Each rotor of a folding drone has two blades that swing on a hub. Design the hub. Datum: rotor axis, x along the hub, z up, in mm.

- Shaft: 1.4 across, knurled, its end ground at z 18.3. A bush's top face is at z 13.3; the hub must end up 0.2 above it.
- Blades: pivots at x ±6, bore 3.2, eye 6 wide and 2.2 thick, underside at z 16.7. They must swing freely, at least 116° each way, without going much further.
- A removable cap, 2.4 thick, lies on top from z 19.1. It has holes of 1.6 at x 0 and ±6.
- Each blade pulls outward with 7 N at 6,500 rpm and lifts 0.2 N; shaft torque reaches 5.2 N mm.
- Owners change broken blades themselves.
- 800,000 a year.

I mould the hub in ABS as a 19 x 7 mm plate, 1.2 mm thick, with everything else standing on it in the direction of draw.

The blades turn on two 3 mm pins. These are 2.4 mm high for 2.2 mm blades, so a cap screwed down on the pins cannot clamp them. Each pin has a 1.1 mm hole in which a screw forms its thread. What is left takes the pull in shear at 7 / 6.1 = 1.1 MPa.

A central boss of 4.6 mm does two jobs. It houses the upper part of the shaft's bore, and it stops a blade's root at about 118°, since 6 x sin 118° is the boss's radius plus half the blade's width. A pip on it centres the cap.

The 1.38 mm bore is blind and 4.8 mm deep. Its floor meets the shaft's end, so the foot stops at z 13.5 however hard the press pushes.

The model, in build123d:

```python
"""Hub."""

import math
from collections import namedtuple
from functools import cache
from build123d import *

RIB_DRAFT = 0.6  # degrees, where a feature names no draft of its own; here all do, and pins, central boss and bores are straight
PLAY = 0.2  # between mouldings that move
Screw = namedtuple("Screw", "d pilot clear boss")
SMALL = Screw(1.4, 1.1, 1.6, 3.4)
COLLAR_TOP = 13.2
SHAFT_TOP = 18.3
HUB_SEAT = 1.4
END_FLOAT = 0.2  # left when the floor of the hub's bore meets the shaft's ground end
BUSH_L = 2.0
BUSH_Z = (5.1, COLLAR_TOP - 1.9)
LIGHT_PRESS = 0.02
HUB_L, HUB_W, HUB_FOOT, HUB_Z, HUB_BOSS = 19.0, 7.0, BUSH_Z[1] + BUSH_L + END_FLOAT, 15.5, 4.6
BLADE_Z = 16.7
BLADE_T = 2.2
BLADE_PIVOT = 6.0
PIN_D = 3.0
CAP_Z = BLADE_Z + BLADE_T + PLAY
HUB_PIP = (1.5, 1.9)  # centres the cap
SIDES = (1, -1)
CUT = Mode.SUBTRACT


def lean(height, draft=RIB_DRAFT):
    return abs(height) * math.tan(math.radians(draft))


def pin(at, d, tip, root, draft=RIB_DRAFT):
    """A boss or core pin of diameter d at its tip; it thickens toward its root."""
    plane = Plane((*at[:2], tip), x_dir=(1, 0, 0), z_dir=(0, 0, root - tip))
    if not draft:
        return Solid.make_cylinder(d / 2, abs(root - tip), plane)
    return Solid.make_cone(d / 2, d / 2 + lean(root - tip, draft), abs(root - tip), plane)


def bore(at, d, z0, z1):
    return pin(at, d, z0, z1, 0)


def mouth(at, d, z, way, size=0.3):
    """The lead-in chamfer of a hole that opens at z, upward (way 1) or downward."""
    return pin(at, d - 0.1, z - way * (size + 0.05), z + way * 0.05, 45)


BLADE_PINS = [(s * BLADE_PIVOT, 0) for s in SIDES]


@cache
def make_hub():
    """Pressed on until the floor of its blind bore meets the shaft's end."""
    with BuildPart() as hub:
        with BuildSketch(Plane.XY.offset(HUB_Z)):
            SlotOverall(HUB_L, HUB_W)
        extrude(amount=BLADE_Z - HUB_Z)
        add([pin((0, 0), HUB_BOSS - 0.4, HUB_FOOT, HUB_Z, 5), bore((0, 0), HUB_BOSS, BLADE_Z, CAP_Z), *(bore(at, PIN_D, BLADE_Z, CAP_Z) for at in BLADE_PINS)])
        add(pin((0, 0), HUB_PIP[0] - 0.1, CAP_Z + HUB_PIP[1], CAP_Z, 1.5))
        add([bore((0, 0), HUB_SEAT - LIGHT_PRESS, HUB_FOOT, SHAFT_TOP), mouth((0, 0), HUB_SEAT - LIGHT_PRESS, HUB_FOOT, -1), *(bore(at, SMALL.pilot, HUB_Z, CAP_Z) for at in BLADE_PINS)], mode=CUT)
    return hub.part


result = make_hub()
```
